At each end of an air-driven slide, a hydraulic absorber brakes the load. This part then sets the exact end of travel, before the absorber bottoms. All distances run along the absorber's axis from the stop face.
- The absorber body is threaded M24 × 1.5 and begins 20 mm behind the stop face.
- A lock nut's face lies 33 mm behind the stop face and backs the part up.
- The absorber's buffer, 20 mm in diameter, must sink fully behind the stop face.
- A steel plate on the slide lands on the face, then holds 2,494 N against it, many times a shift.
- The slide's edge passes 16.5 mm from the axis.
- It must be possible to turn and lock the part with a spanner.
- Indoor air; 800 a year.

Repeated landings on a narrow ring call for a hard face on a tough body. I turn the sleeve from C45, harden only the nose and nickel plate it against rust.

The length is fixed at 33 mm by the nut and the stop face. A 30 mm outside diameter leaves 1.5 mm to the passing slide. The 22.5 mm bore gives the buffer 1.25 mm all round and is also the core of the M24 × 1.5 thread, so one drilling serves both. The thread runs 17 mm in from the rear, of which the absorber fills 13.

After its 1 mm edge chamfer the face is a ring from 22.5 to 28 mm, or 218 mm². The held thrust presses it with 2,494 / 218 = 11 MPa. Six flats, 27 mm across, take the spanner behind a groove that separates them from the round nose.

The part in CadQuery (millimetres):

```python
"""Stop sleeve. Its face on z = 0 ends the stroke; the absorber's buffer sinks into its bore."""

import math

import cadquery as cq

STROKE = 300
LEAD_IN = 0.5
BARREL_L = STROKE + 312
CAP_X = BARREL_L / 2
ABSORBER_D = 24
ABSORBER_PITCH = 1.5
NUT_H = 8
SLEEVE_D, SLEEVE_NOSE, SLEEVE_AF, SLEEVE_EDGE = 30, 18, 27, 1
SLEEVE_GROOVE_W, SLEEVE_GROOVE_D, SLEEVE_THREAD = 2, 26.8, 17
DRIVER_L = 230
STOP_X = DRIVER_L / 2 + STROKE / 2  # faces of the stop sleeves
SLEEVE_L = CAP_X - NUT_H - STOP_X

r, groove, bore = SLEEVE_D / 2, SLEEVE_GROOVE_D / 2, (ABSORBER_D - ABSORBER_PITCH) / 2
groove_z = SLEEVE_NOSE + SLEEVE_GROOVE_W / 2

groove_ring = (
    cq.Workplane("XZ")
    .pushPoints([(groove + r / 2, groove_z)])
    .slot2D(r, SLEEVE_GROOVE_W)
    .revolve(360, (0, 0), (0, 1))
)
flats = (  # spanner flats
    cq.Workplane("XY", origin=(0, 0, groove_z))
    .circle(SLEEVE_D)
    .polygon(6, SLEEVE_AF / math.cos(math.radians(30)))
    .extrude(SLEEVE_L)
)
sleeve = (
    cq.Workplane("XZ")
    .polyline([(bore, 0), (r - SLEEVE_EDGE, 0), (r, SLEEVE_EDGE), (r, SLEEVE_L - LEAD_IN), (r - LEAD_IN, SLEEVE_L), (bore, SLEEVE_L)])
    .close()
    .revolve(360, (0, 0), (0, 1))
    .cut(groove_ring)
    .cut(cq.Workplane("XY", origin=(0, 0, SLEEVE_L)).circle(ABSORBER_D / 2).extrude(-SLEEVE_THREAD))
    .cut(flats)
)

result = sleeve
```
